The saddle of a town bicycle sits on a post that slides in the frame's seat tube. From the tube's mouth, the bore is 25.5 mm wide and 150 mm deep, and a slit lug at the mouth clamps a 25.4 mm post. The saddle's own clamp is a band 28 mm high for the same diameter, and the rider must be able to set its centre anywhere from 30 to 100 mm above the mouth. A 100 kg rider puts 1,000 N up to 110 mm behind the post's axis at the mouth, and cobbles can double that. The exposed part is in plain sight and in the rain. Volume is 30,000 a year.

The post is a plain length of 25.4 x 2 mm tube in S355, sawn, etched with one line and chromed. Both clamps grip a cylinder, so no shaping is needed.

Bending at the mouth sets the wall. 1,000 N at 110 mm is 110 Nm; over a section modulus of 798 mm³ that is 138 MPa, or 276 when cobbles double it, against a yield of 355. A 1.2 mm wall would reach 417 MPa and bend.

The length is 192 mm. With the saddle clamp's centre 100 mm up and 17 mm of post above that centre, 75 mm stays in the frame, about three diameters. At the lowest setting of 30 mm the post reaches 145 mm down, still inside the 150 mm bore. A post more than 5 mm longer would hit the bottom before the saddle was low enough.

An unmarked post wouldn't tell a rider who pulls it up past the 100 mm setting that less than 75 mm is left in the frame, and it can then damage the lug or come out. So it has the minimum-insertion mark that ISO 4210-2 asks for: a line 1 mm wide, its upper edge 75 mm from the lower end, which must stay hidden in the frame. It runs round the rear half, 40 mm long where at least 25.4 mm is needed, and is etched before chroming, so that the chrome covers it too.

At the highest setting the line sits at the mouth, where bending is greatest, so it is only 0.1 mm deep. The post is fitted with the line to the rear: the rider's weight, behind the post, presses the wall together there and doesn't pull the line open. Even 0.1 mm off all round would leave a section modulus of 754 mm³, and 292 MPa when cobbles double the load, still below the yield of 355.

CAD program (FreeCAD, mm):

```python
"""Seat post. z runs up the seat tube from the bottom bracket's axis; the tube's mouth is at z = 575.4."""

import FreeCAD as App
import Part
from FreeCAD import Vector

POST_D = 25.4
POST_FROM = 450
POST_TO = 642
INSERTION = 75  # the least that must stay in the frame

wall = 2
line_width = 1
line_depth = 0.1

# The minimum-insertion line, etched round the rear half (x < 0)
rear = Part.makeBox(
    2 * POST_D, 2 * POST_D, POST_TO - POST_FROM, Vector(-2 * POST_D, -POST_D, POST_FROM)
)
line_base = Vector(0, 0, POST_FROM + INSERTION - line_width)
line = (
    Part.makeCylinder(POST_D / 2 + 1, line_width, line_base)
    .cut(Part.makeCylinder(POST_D / 2 - line_depth, line_width, line_base))
    .common(rear)
)

post_base = Vector(0, 0, POST_FROM)
result = (
    Part.makeCylinder(POST_D / 2, POST_TO - POST_FROM, post_base)
    .cut(Part.makeCylinder(POST_D / 2 - wall, POST_TO - POST_FROM, post_base))
    .cut(line)
)
Part.show(result)
```
